- Joins the two aluminium levers of an ear tag applicator for good, and is the axle they turn on, through 24° at each squeeze.
- Both hubs have a 10 mm bore. Taking the near hub's bearing face as zero, the far hub's bearing face is 14 mm away.
- Each bearing face is the floor of a recess 18.4 mm across and 1.5 mm deep.
- A washer, 6.4 × 18 × 1.6 mm, lies on the far face.
- The levers must stay free after assembly, with little side play.
- Shear between the hubs: 700 N, from 450 N at the jaw plus 250 N at the handle.
- Nothing may stand more than 4 mm out of a recess's rim.
- Rain, mud and disinfectant. Hands and ears brush past it.
- 20,000 a year, at low cost.

A permanent axle at low cost points to a headed rivet, and the wet work to stainless 304. It is soft enough to cold head and to spin over at assembly.

The danger in riveting a hinge is clamping it solid. So the 9.9 mm shank ends in a shoulder 14.2 mm from the head, against 14 mm of hubs. The washer is clamped on that shoulder, and the levers keep 0.2 mm of end play.

A 6.3 mm tail passes through the washer and is set to 9.5 mm across. That is no wider than the shank, so the setting force goes into the shoulder and does not dish the washer.

Shear is low: 700 N over 77 mm² is 9 MPa. The diameter is there for the aluminium, which sees 10 MPa in a 7 mm hub.

The head is 17.5 mm across, under twice the shank, so it can be upset cold. Its polished dome is 3 mm high and stands 1.5 mm out of the recess.

The model, in FreeCAD:

```python
"""Pivot rivet. The head bears on z = 0. Drawn as set; to draw it before setting, give tail its length from the shoulder."""

import math

import FreeCAD as App
import Part
from FreeCAD import Vector

HALF = 8.5                      # half the thickness of a lever
BORE_D = 10
RECESS_H = 1.5
HEAD_D, HEAD_H, HEAD_RIM = 17.5, 3, 0.7
SHANK_D, SHANK_L = BORE_D - 0.1, 2 * (HALF - RECESS_H) + 0.2
TAIL_D, SET_D, SET_H = 6.3, 9.5, 1.4                                # set no wider than the shoulder
WASHER_T = 1.6
tail = None

under = -SHANK_L - (tail or WASHER_T)

# the dome is level at its crown, so its centre lies on the axis
rise = HEAD_H - HEAD_RIM
dome_r = ((HEAD_D / 2) ** 2 + rise**2) / (2 * rise)
half_angle = math.asin(HEAD_D / 2 / dome_r) / 2
dome_mid = Vector(dome_r * math.sin(half_angle), 0, HEAD_H - dome_r * (1 - math.cos(half_angle)))

crown = Vector(0, 0, HEAD_H)
rim = Vector(HEAD_D / 2, 0, HEAD_RIM)
dome = Part.Arc(crown, dome_mid, rim).toShape()
outline = Part.makePolygon([
    rim,
    Vector(HEAD_D / 2, 0, 0),
    Vector(SHANK_D / 2, 0, 0),
    Vector(SHANK_D / 2, 0, -SHANK_L),
    Vector(TAIL_D / 2, 0, -SHANK_L),
    Vector(TAIL_D / 2, 0, under),
    Vector(0, 0, under),
    crown,
])
profile = Part.Face(Part.Wire([dome] + outline.Edges))
rivet = profile.revolve(Vector(0, 0, 0), Vector(0, 0, 1), 360)

# both rims of the head, and the shoulder at the foot of the shank
rims = []
for e in rivet.Edges:
    if len(e.Vertexes) != 1:    # a full circle has a single vertex
        continue
    p = e.Vertexes[0].Point
    r = math.hypot(p.x, p.y)
    if abs(r - HEAD_D / 2) < 1e-3 or (abs(r - SHANK_D / 2) < 1e-3 and p.z < -SHANK_L / 2):
        rims.append(e)
rivet = rivet.makeFillet(0.3, rims)


def lowest_edge(shape):
    return min(shape.Edges, key=lambda e: e.CenterOfMass.z)


if tail:
    rivet = rivet.makeChamfer(0.5, [lowest_edge(rivet)])
else:
    set_head = Part.makeCylinder(SET_D / 2, SET_H, Vector(0, 0, under - SET_H))
    set_head = set_head.makeFillet(SET_H - 0.2, [lowest_edge(set_head)])
    rivet = rivet.fuse(set_head)

result = rivet
Part.show(result)
```
